In a retracting drone leg, a small crank raises and lowers the leg through a link. With the leg down, the crank rests past dead centre, and the link alone holds the leg against the landing. Design the link.

- Crank end: hardened steel pin, 8 mm, between two webs 5.4 mm apart.
- Leg end: hardened steel pin, 6 mm, in a fork slot 5.6 mm wide.
- Pin centres: 31 mm apart.
- Around the 6 mm pin nothing may reach beyond a radius of 6.5 mm, because a sprung part moves below it.
- Hard landing: 8.8 kN in tension, at rest; 11.3 kN on ice, where no friction under the feet helps the leg.
- Motion: slow swinging under light load, twice a flight, without regular greasing.
- Outdoors, with spray.

The yearly need is 400.

The load comes while the joint stands still, and the sliding happens under almost none. Plain bronze on hardened pins suits that, so the link needs no bushes. A bush with a 1 mm wall in the small eye would leave only (13 − 8.05) × 5 = 25 mm² of bronze even at the largest radius allowed, at about 455 MPa on ice.

The link is 5 mm thick, which leaves 0.2 on each side between the webs. The eyes have radii of 7 round the 8 mm pin and 6 round the 6 mm pin. Each keeps about 30 mm² beside its hole, so the 11.3 kN of a landing on ice makes 380 MPa. The small pin presses with 11,300 / (6 × 5) = 377 MPa. Both figures call for hard-rolled strip, of phosphor bronze with a proof stress of at least 450 MPa.

The outline is two circles and their common tangents, laser-cut. Both holes are reamed in one jig, 0.05 over their pins, because their distance sets how low the leg stands when the crank is locked.

The model, in CadQuery:

```python
"""Leg link. The crank's pin is at the origin, the leg's pin on +x, and z = 0 halves the thickness. The small eye leaves the sprung part below it room to move."""

import math
import cadquery as cq

HORN_R = 6
HORN_PIN = 6
CRANK_PIN = 8
LINK = 31
LINK_T = 5
LINK_EYE = 7


def sin(degrees):
    return math.sin(math.radians(degrees))


def cos(degrees):
    return math.cos(math.radians(degrees))


def polar(radius, degrees):
    return radius * cos(degrees), radius * sin(degrees)


def two_circles(ra, rb, far):
    """The face round two circles and their common tangents."""
    lean = math.degrees(math.acos((ra - rb) / far))
    (x0, y0), (x1, y1) = polar(ra, lean), polar(rb, lean)
    return (
        cq.Workplane("XY")
        .moveTo(x0, -y0)
        .lineTo(far + x1, -y1)
        .threePointArc((far + rb, 0), (far + x1, y1))
        .lineTo(x0, y0)
        .threePointArc((-ra, 0), (x0, -y0))
        .close()
    )


link = two_circles(LINK_EYE, HORN_R, LINK).extrude(LINK_T / 2, both=True)

for x, pin in ((0, CRANK_PIN), (LINK, HORN_PIN)):
    link = link.faces(">Z").workplane(origin=(x, 0, 0)).hole(pin + 0.05)

result = link
```
